- Spacer that joins a drone's top plate to the guard beneath it, at the tail. 10,000 a year.
- Datum: its lower end, on its own axis.
- The plate's underside is at z 15.0. An M2 screw comes down through it and reaches 3.5 into the piece.
- Below, an M2 screw comes up and reaches 4 in. The seat is a round recess 0.5 deep and 3.95 across at its mouth, closing 5° toward the floor.
- A circuit board passes beside it, with its edge 2.1 from the axis on three sides.
- Load: half of the 30 N push when the battery is plugged in, so 15 N along the axis.
- The screws are undone often.

This is a short pillar with a thread in each end, which is turning work. Threads that are used often rule out plastic; 6061 aluminium is strong enough and light.

The diameter is 3.5 mm. It leaves 0.75 mm of wall round an M2 thread and 0.35 mm to the circuit board's edge, and drops into the recess with a little play. Where the knurl runs over the threads, at least 0.55 mm of wall and about 5.6 mm² of metal remain, so 15 N gives 2.7 MPa. Strength doesn't decide anything here.

The length is the full 15 mm between seat and plate. Each end has 5 mm of thread, more than the 3.5 and 4 mm that the screws use, and 1.2 mm of drilled run-out. That leaves 2.6 mm solid in the middle, so the two screws can't meet. Small 0.2 mm chamfers take off the edges.

A smooth post would have no grip against turning. Its seat is round, so undoing the lower screw could turn the post off the upper one. A straight knurl from z 2 to z 13 is there to hold it by with pliers. It has 22 grooves, 0.2 mm deep and 0.5 mm apart, and measures 3.5 mm across the crests, so that the gap to the circuit board stays. Rolling raises the crests, so the bar is first turned to about 3.3 mm there, and it is rolled before the ends are drilled.

The part in FreeCAD (millimetres):

```python
"""Tail post."""

import FreeCAD as App
import Part
from FreeCAD import Vector

PLATE_Z = 31.5
M2 = 2
M2_TAP = 1.6
TAP_RUNOUT = 1.2
POST_Z = 16.5
POST_TAP = 5
POST_D = 3.5
POST_CHAMFER = 0.2
POST_KNURL = (2, 13)  # from and to, above the lower end
KNURL_COUNT = 22
KNURL_DEEP = 0.2
POST_L = PLATE_Z - POST_Z

post = Part.makeCylinder(POST_D / 2, POST_L)
post = post.makeChamfer(POST_CHAMFER, [e for e in post.Edges if isinstance(e.Curve, Part.Circle)])

# Straight knurl for pliers: 90 degree grooves, with the crests left at the post's diameter
side = KNURL_DEEP * 2**0.5
groove = Part.makeBox(side, side, POST_KNURL[1] - POST_KNURL[0], Vector(-side / 2, -side / 2, POST_KNURL[0]))
groove.rotate(Vector(0, 0, 0), Vector(0, 0, 1), 45)
groove.translate(Vector(POST_D / 2, 0, 0))
post = post.cut([groove.rotated(Vector(0, 0, 0), Vector(0, 0, 1), i * 360 / KNURL_COUNT) for i in range(KNURL_COUNT)])

for diameter, depth in ((M2, POST_TAP), (M2_TAP, POST_TAP + TAP_RUNOUT)):
    post = post.cut(Part.makeCylinder(diameter / 2, depth))
    post = post.cut(Part.makeCylinder(diameter / 2, depth, Vector(0, 0, POST_L - depth)))

result = post
Part.show(result)
```
